This is the middle body of a splash-proof servo, 50,000 a year, held between two covers at z = 3.3 and 16.2 mm above the base by four 2 mm screws on 35.5 x 15.2, inside a 41.5 x 20.7 cut-out. On its centreline, with x from the middle, it takes from below a 16 x 11.8 motor (x = -8.3, face at z = 14.1, 5 mm boss, M1.6 screws at y = ±5.2) and a 9.6 mm square sensor with a 2.4 mm shaft (x = 11.5, top at 14.1), held up by a clip (upper face at z = 8.7, two 1.7 mm screws at y = ±6.7). From above come a 5 mm bore bearing round that shaft (z = 17.1 to 20.1, 250 N sideways), a 6 mm pin bush (x = 0.7, from z = 14.4), a 3 mm pivot bush above the motor's 3.2 mm pinion (top at 19.8, 30 N) and a 15.9 mm wheel (x = 0.7, z = 15.7 to 16.7), while a 1 mm board with two 1.3 mm peg holes (x = -1.2, y = ±6.6) lies at z = 3.3 and a three-wire lead leaves at +x, z = 5.5. From z = 17.1 up, a hollow wheel turns round the pivot bush's seat, which has to stay inside its 6.9 mm hollow.

Seats on both sides suggest one deck across a tube, cored from above and below, so I injection mould it in PA6-GF30 with 0.5 degree of draft. The deck is 1.3 mm thick, from z = 14.1 to 15.4.

The bearing's 250 N acts about 3.2 mm above the deck. Its 5 mm post therefore stands on a foot flared to 12 mm, cut back only where the wheel passes. A 2.7 mm bore lets the sensor's shaft through.

The pivot bush has to sit over the motor pinion. A hood covers the pinion, opens toward the wheel, and carries the bush in a 4.4 mm nose. That is slender, but the load there is only 30 N.

The motor's boss centres it, and a curved partition with four ribs surrounds it. Eight crush ribs take up the sensor's 0.3 mm of play. Two tapered dowels locate the upper cover, since gear centres depend on both pieces. Grooves and rebates at the seams take gaskets.

The part in build123d (millimetres):

```python
"""Middle case."""

import math
from build123d import *

case_l, case_w, corner_r = 40.6, 20.2, 0.6  # at the lower seam; drops into the standard 41.5 x 20.7 servo cut-out
wall, draft, seam_break, inner_r = 1.1, 0.5, 0.1, 0.4
lower_seam, upper_seam = 3.3, 16.2
screw_x, screw_y = 17.75, 7.6
lower_cut, upper_cut, room_r = 6.0, 5.7, 1.5  # the rooms' corners are cut off round the screws
lip_t, lip_h, lip_play, shut_off_draft = 0.8, 1.1, 0.05, 3
rebate_w = 0.7
rebate_h = 0.5
groove_h = 0.4
screw_hole_d = 2.2
dowel_x = 6.1
dowel_y = 7.8
dowel_d = 1.7
dowel_top = 18.8
output_x = 11.5
motor_pinion, first_wheel = (0.3, 8, 0.55, 0.02), (0.3, 52, -0.55, 0.03)
third_pinion, output_wheel = (0.4, 18, 0.25, 0.02), (0.4, 36, -0.25, 0.01)
tip_gap = 0.25
wheel_gap = 0.4
standoff = 0.1
first_z = 15.7
first_t = 1.0
second_pinion_z = 19.8
wide_bush_d, pivot_bush_d, bush_l, knurl_bite, boss_wall = 6.0, 3.0, 2.0, 0.1, 1.0
deck_bush_l = 1.3
seat_lead_in = 0.3
lead_in = 0.15
bore_lead_in = 0.1
lower_bearing = (5, 11, 3)
deck_z, deck_t = 14.1, 1.3
hood_d, hood_room_d, hood_room_z, hood_nose_d = 6.3, 4.6, 17.2, 4.4
post_foot_d, post_bore_d, post_flare_d = 6.4, 2.7, 12.0  # the post carries the lower bearing
web_t, partition_z = 0.9, 8.5
motor_d = 16
motor_boss_d = 5.0
motor_boss_h = 0.8
motor_play = 0.15
motor_screw_y = 5.2
motor_screw_hole_d = 1.8
motor_screw_sink = 0.1
small_head_d = 3.2
pot_w = 9.6
pot_h = 4.4
pot_bush_d = 4.0
pot_bush_h = 1.0
pot_play, pilot_play, crush_r, crush_pitch, crush = 0.3, 0.05, 0.4, 7, 0.04  # eight crush ribs grip the sensor's body
fence_h = 2.0
clip_screw_y = 6.7
clip_pilot_d = 1.35
clip_boss_d = 3.4
pad_t = 1.5
pad_squeeze = 0.5
board_t = 1.0
peg_x = -1.2
peg_y = 6.6
peg_d = 1.2
peg_post_d = 2.2
prop_x = 14.3
prop_y = 5.7
notch_w = 5.8
notch_h = 3.8


def pitch_r(gear):
    return gear[0] * gear[1] / 2


def tip_r(gear):
    return pitch_r(gear) + gear[0] * (1 + gear[2])


middle_x = output_x - pitch_r(output_wheel) - pitch_r(third_pinion)
motor_x = middle_x - pitch_r(first_wheel) - pitch_r(motor_pinion)
slope = math.tan(math.radians(draft))
waist = (upper_seam - lower_seam) * slope  # what the draft takes off the middle case
deck_top, pot_z, board_top = deck_z + deck_t, deck_z - pot_h, lower_seam + board_t
clip_z = pot_z - pad_t + pad_squeeze  # its upper face
middle_pin_z = first_z - deck_bush_l
second_z = output_z = first_z + first_t + wheel_gap
nose_top = second_pinion_z - standoff
post_top = output_z + lower_bearing[2] - standoff
dowel_places = [(dowel_x, -dowel_y), (dowel_x, dowel_y)]
hood_foot_d = hood_room_d + 2 * (hood_room_z - deck_z) * math.tan(math.radians(shut_off_draft))
screw_places = [(x, y) for x in (-screw_x, screw_x) for y in (-screw_y, screw_y)]
standing, hanging = (Align.CENTER, Align.CENTER, Align.MIN), (Align.CENTER, Align.CENTER, Align.MAX)


def level(z):
    return Plane.XY.offset(z)


def case_plan(z, inset=0.0):
    """The outside of the case at height z."""
    with BuildSketch(level(z)) as plan:
        RectangleRounded(case_l - 2 * inset, case_w - 2 * inset, corner_r - inset)
    return plan.sketch


def room_plan(z, inset=0.0, cut=lower_cut):
    """The eight-sided room between the four screws, at height z."""
    with BuildSketch(level(z)) as plan:
        Rectangle(case_l - 2 * (wall + inset), case_w - 2 * (wall + inset))
        chamfer(plan.vertices(), cut - inset * (2 - math.sqrt(2)))
        fillet(plan.vertices(), room_r - inset)
    return plan.sketch


def groove_plan(z, inset=0.0, cut=lower_cut):
    """The gasket's groove, round the foot of a lip."""
    with BuildSketch(level(z)) as plan:
        add(room_plan(0, inset + lip_play - rebate_w, cut))
        add(room_plan(0, inset + lip_play, cut), mode=Mode.SUBTRACT)
    return plan.sketch


def dowel_r(z):
    return dowel_d / 2 - (z - upper_seam - lip_h) * slope


def turned(*points):
    """A half section through (radius, z) points, to be revolved about z."""
    with BuildSketch(Plane.XZ) as section:
        Polygon(*points, align=None)
    return section.sketch


room_y, prop_z, post_r, wheel_room_r = case_w / 2 - wall, board_top + standoff, lower_bearing[0] / 2, tip_r(first_wheel) + tip_gap
with BuildPart() as case:
    # Walls and gear deck; a lip and two dowels locate the top cover
    extrude(case_plan(lower_seam), upper_seam - lower_seam, taper=draft)
    chamfer(case.edges().group_by(Axis.Z)[0] + case.edges().group_by(Axis.Z)[-1], seam_break)
    extrude(room_plan(upper_seam, waist + lip_play, upper_cut), lip_h, taper=draft)
    chamfer(case.edges().group_by(Axis.Z)[-1], lead_in)
    extrude(groove_plan(upper_seam, waist, upper_cut), -groove_h, mode=Mode.SUBTRACT)
    with BuildPart(mode=Mode.SUBTRACT) as tray:
        extrude(room_plan(deck_top, waist + lip_play + lip_t, upper_cut), upper_seam + lip_h - deck_top)
        fillet(tray.edges().group_by(Axis.Z)[0], inner_r / 2)
    with BuildPart(mode=Mode.SUBTRACT) as room:
        extrude(room_plan(lower_seam), deck_z - lower_seam, taper=draft)
        fillet(room.edges().group_by(Axis.Z)[-1], inner_r)
    extrude(room_plan(lower_seam, lip_play - rebate_w), rebate_h, mode=Mode.SUBTRACT)
    with Locations(level(deck_top)), Locations(*dowel_places):
        Cone(dowel_r(deck_top), dowel_r(dowel_top), dowel_top - deck_top, align=standing)
    chamfer(case.edges().group_by(Axis.Z)[-1], seat_lead_in)

    # Motor pocket: a curved partition, four ribs and a pad under the deck bush
    with BuildPart():
        with Locations((middle_x, 0, deck_z)):
            Cone(wide_bush_d / 2 + boss_wall - 0.05, wide_bush_d / 2 + boss_wall, web_t, align=hanging)
        with BuildSketch(level(partition_z)):
            with Locations((motor_x, 0)):
                Circle((motor_d + motor_play) / 2 + web_t)
            with Locations((middle_x, 0)):
                Rectangle(2 * (middle_x - peg_x) + peg_post_d, 2 * peg_y - 1, mode=Mode.INTERSECT)
        extrude(amount=deck_z - partition_z, taper=-draft)
        for angle, reach in ((90, room_y + 0.5), (135, room_y + 1.2), (225, room_y + 1.2), (270, room_y + 0.5)):
            with BuildSketch(level(partition_z)):
                with Locations((motor_x, 0)):
                    Rectangle(reach, web_t, rotation=angle, align=(Align.MIN, Align.CENTER))
            extrude(amount=deck_z - partition_z, taper=-draft)
        with Locations((motor_x, 0, deck_z)):
            Cone((motor_d + motor_play) / 2 + (deck_z - partition_z) * slope, (motor_d + motor_play) / 2, deck_z - partition_z, align=hanging, mode=Mode.SUBTRACT)
        with Locations((motor_x, 0, partition_z)):
            Cone(motor_d / 2 + 0.4, motor_d / 2, 0.5, align=standing, mode=Mode.SUBTRACT)

    # Posts with pegs, and ribs, that hold the board down
    for side in (-1, 1):
        with Locations((peg_x, side * peg_y, prop_z)):
            Cone(peg_post_d / 2, peg_post_d / 2 + (deck_z - prop_z) * slope, deck_z - prop_z, align=standing)
            Cone(peg_d / 2 - 0.05, peg_d / 2, board_t, align=hanging)
        for x, start, end in ((peg_x, peg_y, room_y + 0.3), (prop_x, prop_y, room_y - 0.3)):
            with BuildSketch(level(prop_z)):
                with Locations((x, side * (start + end) / 2)):
                    Rectangle(web_t, end - start)
            extrude(amount=deck_z - prop_z, taper=-draft)

    # Sensor seat with its crush ribs, and the bosses for its clip
    with BuildSketch(level(deck_z)):
        with Locations((output_x, 0)):
            RectangleRounded(pot_w + pot_play + 2 * web_t, pot_w + pot_play + 2 * web_t, 1.2)
            Rectangle(pot_w + pot_play, pot_w + pot_play, mode=Mode.SUBTRACT)
        with Locations((output_x, 0)), PolarLocations(pot_w / 2 - crush + crush_r, 4), GridLocations(0, crush_pitch, 1, 2):
            Circle(crush_r)
    extrude(amount=-fence_h)
    with BuildSketch(level(deck_z - fence_h)):
        with Locations((output_x, 0)):
            Rectangle(pot_w + pot_play + 2 * lead_in, pot_w + pot_play + 2 * lead_in)
    extrude(amount=2 * seat_lead_in, taper=45, mode=Mode.SUBTRACT)
    for side in (-1, 1):
        with BuildSketch(level(clip_z)):
            with Locations((output_x, side * (clip_screw_y + 1.4))):
                RectangleRounded(clip_boss_d, clip_boss_d + 2.8, 1.6)
            add(case_plan(0, wall / 2), mode=Mode.INTERSECT)
        extrude(amount=deck_z - clip_z, taper=-draft)
        with Locations((output_x, side * clip_screw_y, clip_z)):
            Cone(clip_pilot_d / 2 + 0.02, clip_pilot_d / 2 - 0.02, deck_z - clip_z, align=standing, mode=Mode.SUBTRACT)

    # Post for the lower bearing, on a flared foot and bored for the sensor's shaft
    with BuildPart(mode=Mode.PRIVATE) as post:
        revolve(turned((0, deck_top), (post_flare_d / 2, deck_top), (post_foot_d / 2 + 0.02, output_z - wheel_gap), (post_foot_d / 2, output_z), (post_r, output_z),
                       (post_r, post_top - seat_lead_in), (post_r - seat_lead_in, post_top), (0, post_top)))
    with Locations((output_x, 0)):
        add(post.part)
    with Locations((output_x, 0, deck_z)):
        Cone(post_bore_d / 2 + (post_top - deck_z) * slope, post_bore_d / 2, post_top - deck_z, align=standing, mode=Mode.SUBTRACT)
        Cylinder((pot_bush_d + pilot_play) / 2, pot_bush_h + standoff, align=standing, mode=Mode.SUBTRACT)

    # Hood over the motor pinion, with a nose for the lower pivot bush; the first wheel's room cuts hood, lip and post
    with Locations((motor_x, 0, deck_top)):
        Cone(hood_d / 2 + 0.05, hood_d / 2, nose_top - deck_top, align=standing)
    with Locations((middle_x, 0, deck_top)):
        Cone(wheel_room_r, wheel_room_r + 0.04, nose_top - deck_top, align=standing, mode=Mode.SUBTRACT)
    with Locations((motor_x, 0, hood_room_z)):
        Cone(hood_nose_d / 2 + 0.03, hood_nose_d / 2, nose_top - hood_room_z, align=standing)
    with Locations((motor_x, 0, deck_z)):
        Cone(hood_foot_d / 2, hood_room_d / 2, hood_room_z - deck_z, align=standing, mode=Mode.SUBTRACT)
        Cylinder((motor_boss_d + pilot_play) / 2, motor_boss_h + standoff, align=standing, mode=Mode.SUBTRACT)
    for x, mouth, floor, d in ((motor_x, nose_top, second_pinion_z - bush_l, pivot_bush_d), (middle_x, deck_top, middle_pin_z, wide_bush_d)):
        with Locations((x, 0, mouth)):
            Cylinder((d - knurl_bite) / 2, mouth - floor, align=hanging, mode=Mode.SUBTRACT)
            Cone(d / 2 - bore_lead_in, d / 2 + bore_lead_in, 2 * bore_lead_in, align=hanging, mode=Mode.SUBTRACT)

    # The deck bush's floor is open where it lies over the motor
    with BuildSketch(level(deck_z)):
        with Locations((middle_x, 0)):
            Circle((wide_bush_d - knurl_bite) / 2)
        with Locations((motor_x, 0)):
            Circle((motor_d + motor_play) / 2, mode=Mode.INTERSECT)
    extrude(amount=middle_pin_z - deck_z, mode=Mode.SUBTRACT)

    # Screw holes and the notch for the lead
    with Locations((motor_x, motor_screw_y, deck_top), (motor_x, -motor_screw_y, deck_top)):
        CounterBoreHole(motor_screw_hole_d / 2, small_head_d / 2 + 0.1, motor_screw_sink, deck_t)
    with Locations(level(lower_seam)), Locations(*screw_places):
        Cone(screw_hole_d / 2 + waist, screw_hole_d / 2, upper_seam - lower_seam, align=standing, mode=Mode.SUBTRACT)
    with BuildSketch(Plane.YZ.offset(case_l / 2)):
        with Locations((0, lower_seam)):
            Trapezoid(notch_w, notch_h, 90 - shut_off_draft, align=(Align.CENTER, Align.MIN))
    extrude(amount=-wall - 0.3, mode=Mode.SUBTRACT)

result = case.part
```
